Cover the nose of an orchard robot, between its two front fenders. A radio with built-in aerials sits underneath and must work through the cover.

Datum: front face of the frame's nose plate; x to the rear, y from the middle, z from the ground.
- Nose plate: M6 clearance holes at y ±53, z 250, and a 16 mm hole for the camera's lead at y -15, z 262.
- Stereo camera, 116 x 32 mm: its back at x -33, centre z 262, M4 threads at y ±40, lead at y -15. It must not shift against the frame.
- Bin: front wall at x 216; a shelf with its underside at z 362 and 5.5 mm holes at x 241, y ±100.
- Fenders: they start at x 33 and meet the cover at y ±200, with screw bosses at (x, z) = (53, 331) and (181, 363).
- A safety edge below reaches up to z 218 and must stay free.

Rain, sun and branches; 30 a year, no large moulds.

Metal would screen the aerials, and a mould isn't available, so the cover is PA12, printed from powder on its side and painted. Its skin is 3.5 mm thick. It ends at z 225, 7 mm above the safety edge.

The camera's position matters most. A solid block, 124 x 40 mm, reaches from the camera's back to the nose plate. The camera then rests on the frame through 33 mm of solid nylon, not on a flexible skin. Its screws come from behind, with their heads sunk in 10 mm bores, and a 16 mm hole passes the lead. Two holes in the same block are for M6 threaded inserts, which take the nose plate's screws. They are drawn 7 mm wide, 1 mm too small for common M6 inserts: they must be opened to 8 mm before the cover is printed, which leaves 4 mm of nylon below them.

Along each fender runs a 3.4 mm flange with two 5.5 mm holes, so the seam is screwed from inside and no head shows. At the back, two lugs 12 mm thick reach under the bin's shelf, with pilot holes for tapping screws.

The model, in build123d:

```python
"""Bonnet. Here x counts from midway between the axles, to the rear; the nose plate's front face, the brief's x 0, is at x -680.76."""

from functools import cache
from math import radians, tan
from build123d import *

MEDIUM = 4.76
SHELL = 3.5  # printed panels
CLEAR = {3: 3.4, 4: 4.5, 5: 5.5, 6: 6.6, 8: 9.0}  # ISO 273 medium
SIDES = (-1, 1)  # left, right
WHEELBASE = 900
AXLE_X = WHEELBASE / 2
BACKBONE_X = (-676, 535)
NOSE_FACE = BACKBONE_X[0] - MEDIUM
NOSE_SCREWS = [(-53, 250), (53, 250)]
BIN_X = (-465, 560)
BIN_Y = 210
SHELF_Z = 362
FRONT_FENDER_ROWS = [
    [(-622, -268, 215), (-655, -266, 215), (-672, -254, 215), (-690, -210, 215), (-704, -130, 215), (-712, -50, 215), (-712, 10, 215)],
    [(-606, -282, 262), (-640, -281, 280), (-657, -269, 290), (-672, -220, 300), (-688, -135, 308), (-696, -50, 312), (-696, 10, 312)],
    [(-570, -294, 300), (-596, -293, 330), (-609, -281, 346), (-620, -230, 354), (-634, -145, 364), (-642, -50, 370), (-642, 10, 370)],
    [(-514, -304, 330), (-527, -303, 369), (-533, -291, 388), (-536, -240, 384), (-542, -160, 384), (-546, -50, 388), (-546, 10, 388)],
    [(-450, -313, 343), (-450, -312, 384), (-450, -300, 401), (-450, -250, 384), (-450, -180, 368), (-450, -50, 376), (-450, 10, 376)],
    [(-388, -322, 335), (-374, -321, 374), (-369, -309, 388), (-371, -256, 374), (-373, -185, 364), (-373, -50, 364), (-373, 10, 364)],
    [(-336, -329, 308), (-306, -328, 340), (-296, -316, 351), (-298, -260, 346), (-299, -185, 344), (-299, -50, 344), (-299, 10, 344)],
    [(-298, -334, 264), (-261, -333, 286), (-248, -321, 293), (-249, -262, 296), (-249, -185, 299), (-249, -50, 299), (-249, 10, 299)],
    [(-284, -336, 200), (-245, -335, 220), (-230, -323, 227), (-225, -265, 230), (-224, -185, 232), (-224, -50, 232), (-224, 10, 232)],
    [(-272, -337, 128), (-218, -336, 168), (-202, -324, 181), (-198, -268, 178), (-198, -185, 176), (-198, -50, 176), (-198, 10, 176)],
    [(-160, -334, 105), (-150, -333, 150), (-146, -322, 167), (-146, -268, 167), (-146, -185, 167), (-146, -50, 167), (-146, 10, 167)],
    [(-45, -326, 105), (-45, -325, 150), (-45, -316, 167), (-45, -268, 167), (-45, -185, 167), (-45, -50, 167), (-45, 10, 167)],
]
FRONT_ARCH = [(-646, 225), (-628, 276), (-586, 322), (-522, 356), (-450, 370), (-380, 361), (-320, 332), (-280, 282), (-264, 215), (-262, 160)]
NOSE_BOTTOM, SKIRT_BOTTOM = 225, 143
SEAM_X, SEAM_Y, SEAM_WEB = -648, 200, 3.4  # between bonnet and fenders, which fit the printer so
SEAM_TOP = [(-640, 337), (-620, 352), (-590, 367), (-555, 376), (-520, 379), (-475, 376)]
SEAM_BOTTOM, SEAM_SCREWS = [(-475, 352), (-560, 352), (-640, 314)], [(-628, 331), (-500, 363)]
BONNET_SCREW = (-440, 100)
NOSE_CAMERA_AT, NOSE_CAMERA_SCREW_Y = (-714, 0, 262), 40
BOARD_X = (-54, 221)


def outline(*corners):
    """A polygon; a corner with a third number is rounded to that radius."""
    points, ends = [Vector(corner[:2]) for corner in corners], []
    with BuildSketch() as sketch:
        with BuildLine():
            for k, (point, corner) in enumerate(zip(points, corners)):
                back, on = (points[k - 1] - point).normalized(), (points[(k + 1) % len(points)] - point).normalized()
                setback = sum(corner[2:]) / tan(radians(back.get_angle(on)) / 2)
                ends.append((point + back * setback, point + on * setback))
                if setback:
                    TangentArc(*ends[-1], tangent=-back)
            for (_, start), (end, _) in zip(ends, ends[1:] + ends[:1]):
                if (end - start).length > 1e-6:
                    Line(start, end)
        make_face()
    return sketch.sketch


def panel(x, y, radius=0):
    """A rectangle between two pairs of limits."""
    return outline((x[0], y[0], radius), (x[1], y[0], radius), (x[1], y[1], radius), (x[0], y[1], radius))


def both(size):
    return -size / 2, size / 2


def arched(curve, *corners):
    """A smooth curve, closed by straight lines through the corners."""
    with BuildSketch() as sketch:
        with BuildLine():
            Spline(*curve)
            Polyline(curve[-1], *corners, curve[0])
        make_face()
    return sketch.sketch


def raised(sketch, start, end, plane=Plane.XY, mode=Mode.ADD):
    """Extrudes a sketch between two levels of a plane."""
    extrude(plane.offset(start) * sketch, amount=end - start, dir=plane.z_dir, mode=mode)


def block(x, y, z, mode=Mode.ADD):
    with Locations((sum(x) / 2, sum(y) / 2, sum(z) / 2)):
        Box(abs(x[1] - x[0]), abs(y[1] - y[0]), abs(z[1] - z[0]), mode=mode)


def rounds(diameter, points, start, end, plane=Plane.XY, mode=Mode.ADD):
    with Locations(*[plane.location * Pos(*point, (start + end) / 2) for point in points]):
        Cylinder(diameter / 2, abs(end - start), mode=mode)


def drill(diameter, points=((0, 0),), start=-999, end=999, plane=Plane.XY):
    rounds(diameter, points, start, end, plane, Mode.SUBTRACT)


def eased(points, count):
    """Evenly counted points on the smooth curve that these points steer."""
    last = len(points) - 2
    knots = [0, 0, *range(last + 1), last, last]
    curve = []
    for t in (last * k / (count - 1) for k in range(count)):
        span = min(int(t), last - 1)
        a, b, c = map(Vector, points[span:span + 3])
        a += (b - a) * ((t - knots[span + 1]) / (knots[span + 3] - knots[span + 1]))
        b += (c - b) * ((t - knots[span + 2]) / (knots[span + 4] - knots[span + 2]))
        curve.append(a + (b - a) * (t - span))
    return curve


def skin(rows):
    """A flowing panel: the surface that the rows steer, with its wall on the inside."""
    ribs = [eased(row, 3 * len(row)) for row in rows]
    grid = [eased(line, 2 * len(rows)) for line in zip(*ribs)]
    surface = Face.make_surface_from_array_of_points(grid, tol=0.5, max_deg=3)
    return Solid.thicken(surface, -SHELL if surface.normal_at().Z > 0 else SHELL)


ACROSS = Plane((0, 0, 0), (1, 0, 0), (0, -1, 0))  # x, z; levels are -y
ALONG = Plane.YZ  # y, z; levels are x


@cache
def front_shell():
    """The left half of the skin that bonnet and front fenders are cut from."""
    wall = skin(FRONT_FENDER_ROWS)
    with BuildPart() as shell:
        add(wall)
        raised(arched(FRONT_ARCH, (FRONT_ARCH[-1][0] + 12, SKIRT_BOTTOM), (0, SKIRT_BOTTOM), (0, 0), (FRONT_ARCH[0][0], 0)), BIN_Y, 400, ACROSS, Mode.SUBTRACT)
        block((-800, -AXLE_X), (-400, 20), (0, NOSE_BOTTOM), Mode.SUBTRACT)
        block((BOARD_X[0] - 1, 0), (-400, 20), (0, 400), Mode.SUBTRACT)
        raised(arched(SEAM_TOP, *SEAM_BOTTOM), SEAM_Y - SEAM_WEB, SEAM_Y + SEAM_WEB, ACROSS)
    return shell.part


with BuildPart() as half:
    add(front_shell())
    block((SEAM_X - 0.3, 0), (-400, -SEAM_Y), (0, 450), Mode.SUBTRACT)  # seam to the fender
    # the lug under the bin's shelf
    block((BIN_X[0] - 14, BIN_X[0] + 5), (-BONNET_SCREW[1] - 20, -BONNET_SCREW[1] + 20), (SHELF_Z - 12, SHELF_Z + 14))
    block((BIN_X[0] - 0.5, 0), (-400, 30), (0, 450), Mode.SUBTRACT)
    block((-800, 0), (0, 30), (0, 450), Mode.SUBTRACT)
    block((BIN_X[0] - 2, BONNET_SCREW[0] + 10), (-BONNET_SCREW[1] - 20, -BONNET_SCREW[1] + 20), (SHELF_Z - 12, SHELF_Z))
    drill(3.8, [(BONNET_SCREW[0], -BONNET_SCREW[1])], SHELF_Z - 12, SHELF_Z)
    drill(CLEAR[5], SEAM_SCREWS, SEAM_Y - SEAM_WEB, SEAM_Y, ACROSS)
with BuildPart() as bonnet:
    add(half.part)
    mirror(about=Plane.XZ)
    # the nose camera's seat reaches back to the frame's nose plate
    raised(panel(both(124), (NOSE_CAMERA_AT[2] - 20, NOSE_CAMERA_AT[2] + 20), 6), NOSE_CAMERA_AT[0], NOSE_FACE, ALONG)
    drill(CLEAR[4], [(side * NOSE_CAMERA_SCREW_Y, NOSE_CAMERA_AT[2]) for side in SIDES], -750, -650, ALONG)
    drill(10, [(side * NOSE_CAMERA_SCREW_Y, NOSE_CAMERA_AT[2]) for side in SIDES], NOSE_CAMERA_AT[0] + 26, NOSE_FACE, ALONG)
    drill(16, [(-15, NOSE_CAMERA_AT[2])], -750, -650, ALONG)
    drill(7, NOSE_SCREWS, NOSE_FACE - 14, NOSE_FACE, ALONG)

result = bonnet.part
```
